Under the deck of a mobile lifter, two of these members join the leg sockets and carry the mast and lift cylinder.

Requirements:
- Span the 710.9 mm between two steel sockets, each 76.2 mm high and flush with the deck's underside.
- One sits at the deck's front edge; the other is centred 152.4 mm behind it, under the cylinder.
- Carry 12.8 kN downward at mid-span, the cylinder's thrust at relief pressure.
- Pass through a 200 °C oven with the finished frame.
- Leave 85 mm above the floor; the deck's underside is at 174.6 mm.
- Serve indoors, where floors are washed.

The yearly need is 240.

Bending at mid-span decides the section. Taken as simply supported, and without help from the deck, the beam sees 12.8 kN × 711 mm / 4 = 2.3 kN m.

A 38.1 × 76.2 mm rectangular tube, set on edge with a 4.76 mm wall, keeps this to about 155 MPa, with the drain hole counted. That is acceptable in mild steel S235, and its 76.2 mm height matches the sockets. Their corners are rounded to 9.5 mm, so its sides are welded along the 57.2 mm of flat between them. The rounding leaves a groove at its lower wall, which is filled with weld, and another at its upper wall, which the deck covers. The side welds are built up as far as the deck, to close that groove at both ends. Laid flat, the same tube would be much weaker.

Both ends are sawn square at 710.9 mm. There is no other shaping, so one saw stop serves both positions.

Once welded in, the tube is a closed chamber. A single 6 mm hole in the middle of its lower wall lets hot air out during curing and water out later. Being in the lower face only, it leaves the upper face whole under the deck.

The model, in CadQuery:

```python
"""Cross beam. It runs along z from one sawn end, with y up."""

import cadquery as cq

QUARTER = 6.35
DECK_W = 876
SOCKET = 76.2
TUBE_WALL = 4.76
TUBE_R = 9.5
LEG_Y = DECK_W / 2 - QUARTER - SOCKET / 2
BEAM_W, BEAM_L, VENT = 38.1, 2 * LEG_Y - SOCKET, 6


def box_tube(w, h, wall, radius, length):
    outer = cq.Workplane("XY").rect(w, h).extrude(length).edges("|Z").fillet(radius)
    bore = (
        cq.Workplane("XY")
        .rect(w - 2 * wall, h - 2 * wall)
        .extrude(length)
        .edges("|Z")
        .fillet(radius - wall)
    )
    return outer.cut(bore)


beam = box_tube(BEAM_W, SOCKET, TUBE_WALL, TUBE_R, BEAM_L)

# vent and drain
vent = (
    cq.Workplane("XZ", origin=(0, -SOCKET / 2, BEAM_L / 2))
    .circle(VENT / 2)
    .extrude(1.5 * TUBE_WALL, both=True)
)

result = beam.cut(vent)
```
